At the top rear of a toy racing car sits a wing that also ties the body's two sides together. The sides are 3 mm thick and 38 mm apart between centres. Each offers a flat seat 16 mm long and, in its middle, a tenon 5.8 mm long, 3 mm thick and 2.6 mm high, with a crush node on each end that brings it to 6.2 mm. Taking the point midway between the tenons as datum, motor leads rise 15 mm ahead of it, with one bare end bent back about 1 mm below the seats' plane, and the span should stay inside the wheels, which are 99 mm apart over their outer faces. It is the car's highest part, so a child's hand may press down on it anywhere with 30 N. Children fit it without tools, 30,000 times a year.

A hand on a tip makes this a short cantilever, and that settles the wood's direction. The wing is 3 mm plywood, laser-cut with its face grain along the span.

The span is 80 mm, so a tip reaches 19.5 mm beyond the side's outer face. There, 30 N gives 585 N mm. For bending along the span, the weakest section is at the mortise, where 16.3 mm of the 22.3 mm chord is left: 585 / (16.3 x 3² / 6) = 24 MPa, along the grain.

Behind the middle strip the plate is cut away over 56.5 mm, which leaves two tips that run back 13 mm from the datum and are 11.7 mm wide at their ends. This gives the racing outline. The cut's inner corners and the front corners have 10 mm radii.

A hand on their rear ends sets the tips' length. There, 30 N bends a tip across the face grain, where little more than the core works, 1 mm thick if the three plies are equal. A tip that ran back 18 mm would be 14.75 mm wide at its weakest section, 7.5 mm ahead of its end: 30 x 7.5 / (14.75 x 1² / 6) = 92 MPa, and basswood breaks at about 60. With 13 mm, the weakest section is 3.5 mm ahead of the end and 17.5 mm wide: 30 x 3.5 / (17.5 x 1² / 6) = 36 MPa.

The mortises are 6 x 3 mm, so each crush node bites 0.1 mm and holds the wing without glue. The front edge, 13 mm ahead of the datum, stays clear of the leads.

The part in CadQuery (millimetres):

```python
"""Wing. The face grain runs along the span."""

import cadquery as cq

PLY = 3
CORNER_R = 10  # front corners, and inner corners of the cut behind
NIB_W, NIB_H = 0.5, 0.15  # what is left of a bridge that held a plate in the kit's sheet
SIDE_Y = 19
WING_SPAN, WING_FRONT, WING_BACK, WING_TIP = 80, 13, -9.3, -13  # a hand could break longer tips across the face grain
WING_GAP, WING_TENON, WING_NIB_X = 61, 6, -4  # the corner radii narrow the gap to 56.5 between the tips' ends


def nib():
    """Stands across an edge that runs along x."""
    return cq.Workplane("XY").rect(NIB_W, 2 * NIB_H).extrude(PLY)


gap = (
    cq.Workplane("XY", origin=(WING_BACK - WING_GAP / 2, 0, 0))
    .rect(WING_GAP, WING_GAP)
    .extrude(PLY)
    .edges("|Z")
    .fillet(CORNER_R)
)
slots = (
    cq.Workplane("XY")
    .pushPoints([(0, -SIDE_Y), (0, SIDE_Y)])
    .rect(WING_TENON, PLY)
    .extrude(PLY)
)

wing = (
    cq.Workplane("XY", origin=(WING_TIP, 0, 0))
    .box(WING_FRONT - WING_TIP, WING_SPAN, PLY, centered=(False, True, False))
    .edges("|Z and >X")
    .fillet(CORNER_R)
    .cut(gap)
    .cut(slots)
    .union(nib().translate((WING_NIB_X, -WING_SPAN / 2, 0)))
    .union(nib().translate((WING_NIB_X, WING_SPAN / 2, 0)))
)

result = wing
```
